Welding current must not find its way into a robot's wrist. This part joins the robot's tool flange to the torch's collision sensor and keeps them apart electrically.

- Tool flange: ISO 9409-1-40-4-M6, 50 mm outside, bore 25 H7 and 10 mm deep with screw heads in its lowest 4 mm, four M6 threads on a 40 mm circle. A 6 mm pin stands 6 mm proud, 20 mm from the centre.
- Sensor: 76 mm across, with a centring spigot 20 mm wide and 3 mm high. Four M5 screws on a 64 mm circle, turned 45° from the M6, reach 11 mm beyond its face.
- The sensor has a 6 mm pin hole, 6 mm deep, 20 mm from the centre, on the side away from the flange's pin.
- Peak loads: 43 N m of bending and 34 N m of twist.
- Warm, dusty, with spatter. 200 a year.

The part needs to be strong, heat-resistant and non-conducting, so I turn it from a blank of 25 mm phenolic laminate sheet and drill it on the mill. In sheet the layers lie across the screws; in rod they run along them, and the M5 threads, 3.5 mm from the rim, could split them apart. The part is a disc 76 mm across, like the sensor, and 16 mm thick.

The two sets of screws never meet. The M6 heads sink into counterbores 9 mm deep, over washers, and end 1.4 mm below the sensor. The M5 screws stop 5 mm short of the lower face, and on their circle they pass 4.5 mm outside the tool flange. The two pins have separate blind holes on opposite sides of the centre.

A 25 mm spigot, 5 mm long, centres the disc on the robot. A recess of 20 mm, 4 mm deep, centres the sensor.

The bending puts at most about 43 / 0.064 = 670 N on one M5 screw, over 11 mm of thread in the laminate. Washers spread the M6 screws' grip on the 7 mm left beneath them.

CAD program (CadQuery, mm):

```python
"""Insulating flange."""

import math
import cadquery as cq

CLEAR = {3: 3.4, 4: 4.5, 5: 5.5, 6: 6.6, 8: 9, 10: 11, 12: 13.5, 20: 22, 25: 25.5}
LEAD = 0.5  # lead-in chamfer
POINT = 140  # drill point
REAM_STOCK, REAM_RUN_OUT = 0.2, 1.5
SLIP = 0.03  # pilot's clearance, off the spigot

DOWEL = 6
DOWEL_HOLE = 6.5
TOOL_PCD = 40
TOOL_BORE = 25
TOOL_PIN = (20, 0)
INSULATOR_D, INSULATOR_T, SENSOR_PCD, SENSOR_DOWEL = 76, 16, 64, (-20, 0)


def reamed(d, depth):
    """What a reamed blind hole takes away, below z = 0."""
    r, core = d / 2, (d - REAM_STOCK) / 2
    end = depth + REAM_RUN_OUT
    tip = end + core / math.tan(math.radians(POINT / 2))
    return (
        cq.Workplane("XZ")
        .polyline([(0, 0), (r, 0), (r, -depth), (core, -depth), (core, -end), (0, -tip)])
        .close()
        .revolve(360, (0, 0, 0), (0, 1, 0))
    )


# disc, with the recess on top and the spigot below
piece = (
    cq.Workplane("XY")
    .circle(INSULATOR_D / 2)
    .extrude(INSULATOR_T)
    .edges("%CIRCLE")
    .chamfer(LEAD)
    .faces(">Z")
    .workplane()
    .hole(20, 4)
    .faces(">Z")
    .edges(cq.selectors.RadiusNthSelector(0))
    .chamfer(LEAD)
    .faces("<Z")
    .workplane()
    .circle((TOOL_BORE - SLIP) / 2)
    .extrude(5)
    .faces("<Z")
    .edges()
    .chamfer(LEAD)
)

# tool screws and sensor screws
piece = (
    piece.faces(">Z")
    .workplane()
    .polarArray(TOOL_PCD / 2, 45, 360, 4)
    .cboreHole(CLEAR[6], 13, 9)
    .faces(">Z")
    .workplane()
    .polarArray(SENSOR_PCD / 2, 0, 360, 4)
    .hole(5)
)

# dowel holes
tool_pin = reamed(6, 7).mirror("XY").translate((*TOOL_PIN, 0))
sensor_dowel = reamed(DOWEL, DOWEL_HOLE).translate((*SENSOR_DOWEL, INSULATOR_T))

result = piece.cut(tool_pin).cut(sensor_dowel)
```
